A hand-swung arm turns on a vertical 30 mm shaft between two aluminium ears. I need the fixed piece under the upper ear that ends the swing at 90° either side of straight ahead, and that a hand clamp on the arm can grip anywhere between.

Datums are the shaft's axis and the ear's underside. The ear is 112 mm wide, rounded about the axis in front, and has an open 55 mm bearing bore; grease should stay in it. The carriage plate stands 97 mm behind the axis. The arm's top is 13 mm below the ear.

On the arm, 84 mm from the axis, stands the clamp's M10 stud, with a 12 mm hardened pin 15.5° to each side. The pins rise 12 mm. The clamp has a 42 mm washer above, with a 14 mm guide round the stud, and a 32 mm puck below, faced to suit.

The stops take 325 N m. Cleanroom; 20 a year.

Stops and clamp share one radius, so one arc slot in a flat disc serves both. It is 15 mm wide, which lets the 14 mm guide run freely. Its centre line goes 104.5° to each side of straight ahead, so a 12 mm pin meets the end at exactly 90° of swing.

The disc is laser-cut from 6 mm stainless 304, because the clamp rubs it and a coating would wear through. The pins overlap it by 5 mm. At 325 N m one pin pushes with 3.9 kN, or 64 MPa on its 12 × 5 mm contact.

The radius is 102 mm, which leaves a 10.5 mm rim outside the slot. A straight cut 96 mm behind the axis clears the carriage plate by 1 mm. The disc has only a 32 mm centre hole, so it covers most of the bearing bore and holds the grease. Three countersunk M8 screws go up into the ear, with their heads flush so that the arm can pass.

The model, in CadQuery:

```python
"""Shoulder quadrant. The shaft's axis is z and straight ahead is -y; z = 0 is the disc's lower face, and the ear's underside lies at z = 6."""

import math
import cadquery as cq

BLOCK_H = 30
PLATE_T = 19
BAR_FRONT = -BLOCK_H - PLATE_T
FACE_FRONT = BAR_FRONT - PLATE_T
SHOULDER_Y = -165
PIVOT = 30
QUADRANT_R, QUADRANT_T, LOCK_R, SLOT_W, SHOULDER_SWING = 102, 6, 84, 15, 90
SHOULDER_PIN_ANGLE = 15.5
STOP_PIN = 12
CLEAR = {3: 3.4, 4: 4.5, 5: 5.5, 6: 6.6, 8: 9, 10: 11}
DOWN = (0, 0, -1)
QUADRANT_SCREW = 8
QUADRANT_SCREWS = ((-42, 45), (42, 45), (0, -43))


def polar(radius, angle):
    a = math.radians(angle)
    return radius * math.cos(a), radius * math.sin(a)


def arc_slot(radius, width, middle, swing, pin):
    """A slot round the origin whose ends stop a pin at +-swing from its middle."""
    half = swing - math.degrees((width - pin) / 2 / radius)
    start, end = middle - half, middle + half
    inner, outer = radius - width / 2, radius + width / 2

    def tip(angle, way):
        x, y = polar(radius, angle)
        dx, dy = polar(width / 2, angle + way * 90)
        return x + dx, y + dy

    return (
        cq.Workplane("XY")
        .moveTo(*polar(outer, start))
        .threePointArc(polar(outer, middle), polar(outer, end))
        .threePointArc(tip(end, 1), polar(inner, end))
        .threePointArc(polar(inner, middle), polar(inner, start))
        .threePointArc(tip(start, -1), polar(outer, start))
        .close()
    )


front = (
    cq.Workplane("XY", origin=(0, FACE_FRONT - SHOULDER_Y - 1, 0))
    .box(2 * QUADRANT_R, QUADRANT_R, QUADRANT_T, centered=(True, False, False))
)
slot = arc_slot(LOCK_R, SLOT_W, -90, SHOULDER_SWING + SHOULDER_PIN_ANGLE, STOP_PIN).extrude(QUADRANT_T)

part = (
    cq.Workplane("XY")
    .circle(QUADRANT_R)
    .circle(PIVOT / 2 + 1)  # keeps the upper bearing's grease in
    .extrude(QUADRANT_T)
    .cut(front)
    .cut(slot)
)

# Clearance holes, countersunk from the lower face, where y runs the other way
underside = cq.Workplane(cq.Plane(origin=(0, 0, 0), xDir=(1, 0, 0), normal=DOWN))
result = (
    part.copyWorkplane(underside)
    .pushPoints([(x, -y) for x, y in QUADRANT_SCREWS])
    .cskHole(CLEAR[QUADRANT_SCREW], 2 * 1.12 * QUADRANT_SCREW, 90)
)
```
